- Control panel of a heated food counter, read and worked by a cook who stands in front and looks down.
- Datum: x from the middle, y from the unit's foremost limit to the rear, z from the top of the base plate.
- Side panels: inner faces at x = ±398.5.
- Above: a sloping soffit from (y 33, z 244) to (y 72, z 215), with M4 nuts at x = ±350, y 61.5, z 223.
- Below: the base plate starts at y = 76 and has 5.5 mm holes at x = ±280, y = 90 for M4 screws from beneath.
- Controls, all at one height: tap with M22 thread at x = -330, kept from turning by a 3 mm pin 13.2 mm to its left; M10 lamp at 201; thermostat at 303 with a 6 mm shaft, M4 screws 14 mm to each side, and a 104 mm dial.
- Thermostat and lamp carry 230 V. Earth wire to an M6 x 12 weld stud on the panel's back, at x = 130, level with the controls.
- The tap is turned with up to 2 N·m. Splashes and drips.
- 600 a year, removable for service.

To be read from above, the panel leans back 29°, from (y 0, z 85) to (y 71, z 214). That gives a face 147 mm long. The controls sit 78 mm up it, so the dial leaves 26 mm below and 17 mm above.

It is one sheet of 1.5 mm 304, laser cut, with three folds. The upper flange, 24 mm, lies on the soffit. Below the tip the sheet runs back to a 30 mm flange on the base plate. All four screws go in from beneath, and the lower two meet M4 clinch nuts in the flange. The length of 796 mm leaves 0.5 mm at each side panel. The earth stud is welded on after folding and is not in the program below. The panel must not go into service without it, since the screws alone are no earth for a sheet that comes off.

The tap hole has a notch for the pin. At 2 N·m the pin presses with 2,000 / 13.2 = 152 N on 3 x 1.4 mm of edge, or 36 MPa, which the sheet bears easily.

The part in FreeCAD (millimetres):

```python
"""Fascia."""

import FreeCAD as App
import Part
from FreeCAD import Vector

WIDTH = 800
TOP_T = 1.5
M4_CLEAR = 4.5
M5_CLEAR = 5.5
M10_CLEAR = 10.2
CLINCH_HOLE = {3: 4.2, 4: 5.4, 5: 6.4}  # by thread size
INNER_W = WIDTH - 2 * TOP_T
NOSE = Vector(0, 32, 243)
NOTCH = Vector(0, 71, 214)
TIP = Vector(0, 0, 85)
CHIN = Vector(0, 71, 0)
UNDERCUT = (NOSE - NOTCH).normalize()
SLOPE = (NOTCH - TIP).normalize()
FLANGE, LAP = 30, 24
NOSE_SCREW_X, NOSE_SCREW_UP = 350, 13
CHIN_SCREWS = [(x, 90) for x in (-280, 280)]
CONTROLS_UP, TAP_X, LAMP_X, KNOB_X = 78, -330, 201, 303
STAT_SPAN = 28
TAP_THREAD = (22, 1)
KEY_X = -13.2
KEY_D = 3
X = Vector(1, 0, 0)


def on_outline(point, along):
    """A place on the unit's outline, seen from the side: y runs along it, z points out."""
    return App.Placement(point, App.Rotation(X, along, X.cross(along)))


PANEL, SOFFIT = on_outline(TIP + SLOPE * CONTROLS_UP, SLOPE), on_outline(NOTCH + UNDERCUT * NOSE_SCREW_UP, UNDERCUT)
NOSE_SCREWS = [(x, 0) for x in (-NOSE_SCREW_X, NOSE_SCREW_X)]


def inset(points, t):
    """The corners of a line that runs t to the left of the given one."""
    n = [X.cross((b - a).normalize()) for a, b in zip(points, points[1:])]
    return [p + (a + b) * (t / (1 + a.dot(b))) for p, a, b in zip(points, n[:1] + n, n + n[-1:])]


def folded(line, t, length):
    """Sheet to the left of a line of corners, bent at an inner radius of t."""
    other = inset(line, t)
    profile = Part.Face(Part.makePolygon(line + other[::-1] + line[:1]))
    profile.translate(X * (-length / 2))
    sheet = profile.extrude(X * length)
    for a, b, c, d in zip(line, line[1:], line[2:], other[1:]):
        r = 2 * t if (b - a).cross(c - b).x > 0 else t
        for corner, radius in ((b, r), (d, 3 * t - r)):
            edge = min(sheet.Edges, key=lambda e: e.CenterOfMass.distanceToPoint(corner))
            sheet = sheet.makeFillet(radius, [edge])
    return sheet


def drill(x, y, d, top=0):
    """A drill for a hole of diameter d, down from the given height."""
    return Part.makeCylinder(d / 2, 2 * TOP_T, Vector(x, y, top - 2 * TOP_T))


fascia = folded([NOTCH + UNDERCUT * LAP, NOTCH, TIP, CHIN, CHIN + Vector(0, FLANGE, 0)], TOP_T, INNER_W - 1)

controls = [
    drill(x, 0, d)
    for x, d in (
        (TAP_X, TAP_THREAD[0] + 0.5),
        (LAMP_X, M10_CLEAR),
        (KNOB_X, 10),
        (KNOB_X - STAT_SPAN / 2, M4_CLEAR),
        (KNOB_X + STAT_SPAN / 2, M4_CLEAR),
    )
]
# notch for the pin that keeps the tap from turning
key_w = KEY_D + 0.3
controls.append(drill(TAP_X + KEY_X, 0, key_w))
controls.append(Part.makeBox(-KEY_X, key_w, 2 * TOP_T, Vector(TAP_X + KEY_X, -key_w / 2, -2 * TOP_T)))
controls = controls[0].multiFuse(controls[1:])
controls.Placement = PANEL
fascia = fascia.cut(controls)

for x, y in NOSE_SCREWS:
    hole = Part.Compound([drill(x, y, M5_CLEAR)])
    hole.Placement = SOFFIT
    fascia = fascia.cut(hole)
for x, y in CHIN_SCREWS:
    fascia = fascia.cut(drill(x, y, CLINCH_HOLE[4], TOP_T))

result = fascia
Part.show(result)
```
